This member (50,000 a year) carries an office chair's seat, with a sitter of 1,080 N, and its back, and tilts 12 degrees on a 10 mm pin, stepped to 8 mm at one end, whose bush flanges measure 71.5 mm overall. With y rearward from the lift column and depth below the member's top, the pin is at y -55, depth 18; a 10 mm rod that stays with the base enters from one side at y -17, depth 27, and slides 8 mm to lock the far side when upright. Seat straps 34 mm wide are welded on top at y -128 and 122, a spring hanger 18 mm wide pulls down with 2.7 kN at y -103, a 92 mm wide plate is welded below at y 52 to 126, depth 34, bringing 215 N m from the back, and a fitter must reach the release gear from above between y -36 and 10.

Everything hangs on two side walls that hold the pin and the rod, joined by a top that takes the welds. That is a channel, stamped and bent from 4 mm S355 and powder coated.

It is 80 mm wide, so its cheeks stand 72 mm apart and leave 0.25 mm a side at the bush flanges. The cheeks are 41 mm deep around pin and rod, 34 at the tail to meet the lower plate, and 22 at the front end.

One cheek has a 12 mm slot that lets the rod pass through the whole tilt. The other has a 10.3 mm hole for its tip. The pin's hole is 10 mm in that cheek and 8.1 mm in the slotted one, so its step seats inside the slotted cheek. These three round holes are drilled in one jig after welding, and plugged while the part is coated. A 40 x 46 mm opening in the top gives the fitter access.

When locked, the rod holds one cheek only, so that cheek takes all 215 N m from the back. Half the sitter's weight, 540 N at the rear strap, 139 mm behind the rod, adds 75 N m. The cheek's weakest section, through hole and opening, has about 1,090 mm³: 290 N m on it is roughly 270 MPa, against a yield of 355.

The model, in CadQuery:

```python
"""Seat plate."""

import math
import cadquery as cq

PLATE_T = 4
RECLINE = 12
PIVOT_Y = -55
PIVOT_Z = -18
PIVOT_D = 10
PLATE_W, PLATE_Y0, PLATE_Y1, CHEEK_H, TAIL_H, OPENING = 80, -138, 130, 41, 34, (40, -36, 10)
BRIDGE_Y0 = 52
LEVER_Y = -17
LEVER_Z = -27
LEVER_D = 10


def sin(degrees):
    return math.sin(math.radians(degrees))


def cos(degrees):
    return math.cos(math.radians(degrees))


def channel(width, t, wall):
    """A U of sheet along y with its web's outside on z = 0; wall is the side view (y, z, radius)."""
    outside = (
        cq.Workplane("XY")
        .box(width, 400, 200, centered=(True, True, False))
        .edges("|Y and <Z")
        .fillet(2 * t)
    )
    inside = (
        cq.Workplane("XY", origin=(0, 0, t))
        .box(width - 2 * t, 400, 200, centered=(True, True, False))
        .edges("|Y and <Z")
        .fillet(t)
    )
    side = (
        cq.Workplane("YZ")
        .workplane(offset=-width / 2)
        .polyline([c[:2] for c in wall])
        .close()
        .extrude(width)
    )
    for y, z, *radius in wall:
        if radius:
            side = side.edges(cq.selectors.NearestToPointSelector((0, y, z))).fillet(radius[0])
    return outside.cut(inside).intersect(side)


PIVOT_NECK = 8
CHEEK = [(PLATE_Y0, 0), (PLATE_Y1, 0), (PLATE_Y1, TAIL_H, 3), (BRIDGE_Y0 - 6, TAIL_H), (LEVER_Y + 20, CHEEK_H, 12), (PIVOT_Y + 4, CHEEK_H, 12), (PLATE_Y0, 22, 4)]
PLATE_PILOT = (0, 85, 16)
CHEEK_HOLES = {-1: [(PIVOT_Y, -PIVOT_Z, PIVOT_D), (LEVER_Y, -LEVER_Z, LEVER_D + 0.3)], 1: [(PIVOT_Y, -PIVOT_Z, PIVOT_NECK + 0.1)]}
LEVER_SLOT_W = LEVER_D + 2
LEVER_SLOT = [(LEVER_Y, -LEVER_Z), (PIVOT_Y + (LEVER_Y - PIVOT_Y) * cos(RECLINE) - (LEVER_Z - PIVOT_Z) * sin(RECLINE),
                                    -PIVOT_Z - (LEVER_Y - PIVOT_Y) * sin(RECLINE) - (LEVER_Z - PIVOT_Z) * cos(RECLINE))]

# Lies cheeks up. The lever passes one cheek through a slot, and its tip locks into a hole in the other
part = channel(PLATE_W, PLATE_T, CHEEK)
for side, holes in CHEEK_HOLES.items():
    for y, z, d in holes:
        part = part.cut(cq.Workplane("YZ", origin=(0, y, z)).circle(d / 2).extrude(side * 50))

(ay, az), (by, bz) = LEVER_SLOT
slot = (
    cq.Workplane("YZ", origin=(0, (ay + by) / 2, (az + bz) / 2))
    .slot2D(
        math.hypot(by - ay, bz - az) + LEVER_SLOT_W,
        LEVER_SLOT_W,
        math.degrees(math.atan2(bz - az, by - ay)),
    )
    .extrude(PLATE_W)
)

opening_w, opening_y0, opening_y1 = OPENING
opening = (
    cq.Workplane("XY", origin=(0, (opening_y0 + opening_y1) / 2, 0))
    .rect(opening_w, opening_y1 - opening_y0)
    .extrude(PLATE_T)
    .edges("|Z")
    .fillet(14)
)

pilot = cq.Workplane("XY").center(*PLATE_PILOT[:2]).circle(PLATE_PILOT[2] / 2).extrude(PLATE_T)

result = part.cut(slot).cut(opening).cut(pilot)
```
